The rotating top of a drone's motor joins magnets, shaft and propeller hub. Heights count up from the upper bearing's inner ring, on which it rests.

- Shaft: 12.04 mm, a press fit up to +9 mm. There its 14 mm head, 2 mm high, rests on the part and centres the propeller hub.
- Bearing inner ring: 17.1 mm outside. The outer ring next to it stands still.
- Magnet ring: 85 mm bore, 88 mm outside, top edge at +5 mm, bonded on.
- Still parts below: a bearing carrier up to +2 mm, 34 mm across, and windings up to +1.5 mm between radii of 28 and 38 mm.
- The propeller hub sits at +9 mm, on four M3 screws at (±9, ±12.5) mm.
- It passes on 6 N m and 150 N of lift, at up to 4,000 rpm.
- The windings need cooling air, but rain falls from above.
- 18,000 a year.

Air and rain pull in opposite directions, so the top stays closed and the fan goes underneath. Twelve slots, 10 mm wide, are milled into the underside from a radius of 24 mm out to the rim. The lands between them act as vanes, drawing air up past the windings and throwing it out through 1.5 mm openings above the magnet ring.

The bell is turned from aluminium 6061. Bore, underside and magnet spigot are cut in one chucking, so the magnets run true to the shaft. A 16.4 mm boss rests on the inner ring only. Beyond it the underside rises to +2.5 mm, which clears the carrier by 0.5 mm and the windings by about 1.2 mm.

The shaft is pressed in over some 8 mm. The hub's screws can use up to 6.5 mm of thread. At the spigot, 6 N m is 141 N on some 250 mm² of glue, or 0.6 MPa.

CAD program (build123d, mm):

```python
"""Bell. Its fan draws air up through the stator and throws it out over the magnet ring.
Here z counts from 36 mm below the inner ring on which the bell rests."""

from build123d import *

MOUNT_T = 6
SHAFT_D = 12
CARRIER_L = 32
CARRIER_LIP = 2
BELL_D, BELL_TOP, RING_BORE, RING_Z = 88, 45, 85, (11, 41)
FAN_SLOTS, FAN_SLOT_W, FAN_R, FAN_TOP = 12, 10, 24, 42.5  # the lands between the slots are the vanes of a fan
BELL_SEAT = MOUNT_T + CARRIER_L - CARRIER_LIP
HUB_SCREWS = [(x, y) for x in (-9, 9) for y in (-12.5, 12.5)]
CUT = Mode.SUBTRACT


def outline(points, plane=Plane.XY, r=0):
    with BuildSketch(plane) as s:
        with BuildLine():
            Polyline(*points, close=True)
        make_face()
        if r:
            fillet(s.vertices(), r)
    return s.sketch


def discs(d, plane=Plane.XY, at=((0, 0),)):
    with BuildSketch(plane) as s:
        with Locations(*at):
            Circle(d / 2)
    return s.sketch


def level(z):
    return Plane.XY.offset(z)


def spun(profile, arc=360):
    """A solid round z from points (radius, z); a part turn is centred on +x."""
    with BuildPart() as p:
        revolve(outline(profile, Plane.XZ.rotated((0, 0, -arc / 2 if arc < 360 else 0))), Axis.Z, arc)
    return p.part


BELL_UNDER = [(8.2, BELL_SEAT), (8.2, 38.5), (19, 38.5), (RING_BORE / 2 - 0.32, 39), (RING_BORE / 2 - 0.02, 39.3), (RING_BORE / 2 - 0.02, RING_Z[1]), (BELL_D / 2, RING_Z[1])]
BELL_OVER = [(BELL_D / 2, BELL_TOP - 1.5), (BELL_D / 2 - 3.5, BELL_TOP - 0.5), (24, BELL_TOP)]

r = SHAFT_D / 2
with BuildPart() as p:
    add(spun([(r, BELL_SEAT), *BELL_UNDER, *BELL_OVER, (r + 0.4, BELL_TOP), (r, BELL_TOP - 0.4)]))
    with BuildSketch(level(BELL_SEAT)):
        with PolarLocations(FAN_R + BELL_D / 4, FAN_SLOTS):
            SlotOverall(BELL_D / 2, FAN_SLOT_W)
    extrude(amount=FAN_TOP - BELL_SEAT, mode=CUT)
    extrude(discs(3, level(BELL_SEAT), HUB_SCREWS), BELL_TOP - BELL_SEAT, mode=CUT)

result = p.part
```
